Each hinge of a small gear puller has a 6.5 mm thick eye between two 1.5 mm links, all with 5.2 mm holes, and needs a pin that lets them swing and carries 6.4 kN across its axis, pulled one way by the eye and the other by the links. From the outer face of the first link, the stack ends at 9.5 mm, followed by a spring washer pressed to 1.2 mm and a standard M5 nut 4.7 mm high, which a mechanic must be able to undo with 8 mm spanners to turn a jaw over. With six hinges in a tool and 20,000 tools a year, 120,000 are needed, and they must stand oil and damp.

Bending decides this piece. Each link pulls with 3.2 kN at an effective lever of 2.4 mm, which gives 620 MPa in a plain 5 mm shank. Class 10.9 yields at 940 MPa. If the thread ran into the eye, its 4.0 mm root would see about 1,190 MPa and bend.

So the shank is plain for the full 9.5 mm of the stack. The thread starts at 10.3 mm, inside the washer and 0.4 mm short of the nut, so the nut can clamp. A standard M5 bolt of this length is threaded nearly to its head, so this one has to be made.

I have it cold headed from 23MnB4 wire, with the thread rolled, then tempered, zinc plated and baked. The head is an 8 mm hexagon 3.5 mm high, to suit the same spanner as the nut. At 20 mm under the head, 4.6 mm of thread stand out beyond the nut.

The part in OpenSCAD (millimetres):

```openscad
// Pivot bolt.

$fn = 96;

EYE_T = 6.5; // trimmed lug and coined eye, where the links lie on them
LINK_T = 1.5;
BOLT_D = 5;
BOLT_L = 20;
BOLT_AF = 8;
BOLT_HEAD_H = 3.5;
BOLT_CHAMFER = 0.7;
GRIP = EYE_T + 2 * LINK_T; // the shank is plain through both links
BOLT_BLANK_D = 4.45;
BOLT_STEP = 0.5;
BOLT_RUNOUT = 0.8; // the thread runs out inside the washer
BOLT_FILLET = 0.2; // under the head
BOLT_THREAD_FROM = GRIP + BOLT_RUNOUT;

eps = 0.01;

module make_hexagon(height) {
    intersection() {
        rotate_extrude()
            polygon([
                [0, 0],
                [BOLT_AF / 2, 0],
                [BOLT_AF / 2 + BOLT_CHAMFER, BOLT_CHAMFER],
                [BOLT_AF / 2 + BOLT_CHAMFER, height - BOLT_CHAMFER],
                [BOLT_AF / 2, height],
                [0, height],
            ]);
        translate([0, 0, -eps])
            cylinder(d = BOLT_AF / cos(30), h = height + 2 * eps, $fn = 6);
    }
}

module shank() {
    fillet_r = BOLT_D / 2 + BOLT_FILLET;
    rotate_extrude()
        polygon(concat(
            [
                [0, eps],
                [0, -BOLT_L],
                [BOLT_D / 2 - BOLT_CHAMFER, -BOLT_L],
                [BOLT_D / 2, -BOLT_L + BOLT_CHAMFER],
                [BOLT_D / 2, -BOLT_THREAD_FROM],
                [BOLT_BLANK_D / 2, -BOLT_THREAD_FROM],
                [BOLT_BLANK_D / 2, -GRIP - BOLT_STEP],
                [BOLT_D / 2, -GRIP],
            ],
            [for (i = [0 : 12])
                let (a = 180 - i * 90 / 12)
                [fillet_r + BOLT_FILLET * cos(a), -BOLT_FILLET + BOLT_FILLET * sin(a)]],
            [[fillet_r, eps]]
        ));
}

union() {
    make_hexagon(BOLT_HEAD_H);
    shank();
}
```
